Inside a robot's base, two flat cables lie on edge in a loose coil, which winds in and out as the robot turns. They need a floor to slide on.

- The coil works between radius 45 and radius 174 about the turning axis. It must not scrape on steel or catch on a screw.
- Below is a flat steel plate with nine M6 threads on radius 181, 36° apart; the place at the rear, before a service window, is left free.
- Nine plastic posts, Ø14 with a 6.4 bore, stand on the tray over these threads and fence the coil in. Long M6 screws hold post and tray together.
- The base's wall round it has a bore of Ø392.
- 5 to 40 °C, warmer near the drives. Dry, no grease.
- Yearly need: 150.

The cables' jackets rub here at every turn of the robot, so I want a slippery surface that needs no grease. Acetal sheet gives that. A painted steel disc would wear through its paint and then mark the jackets.

The tray is a plain disc, Ø380 and 8 thick, cut by laser. It leaves 6 mm to the base's wall all round and 4.5 mm of rim outside the screw holes. The whole sliding area is free of holes and heads, since the only fixings are the nine under the posts.

Acetal grows about 0.0001 per K more than steel. At radius 181 and 30 K that is 0.5 mm. The holes are therefore Ø9 for M6 screws, which leaves 1.5 mm on every side, and the disc can creep outward under the posts instead of bulging up into the coil.

The model, in CadQuery:

```python
"""Coil tray."""

import cadquery as cq

TRAY_D = 380
TRAY_T = 8
POST_R = 181

result = (
    cq.Workplane("XY")
    .circle(TRAY_D / 2)
    .extrude(TRAY_T)
    .faces(">Z")
    .workplane(origin=(0, 0, TRAY_T))
    .polarArray(POST_R, 180 + 36, 360 - 2 * 36, 9)  # none before the window
    .hole(9)  # wide, so that it can grow when warm
)
```
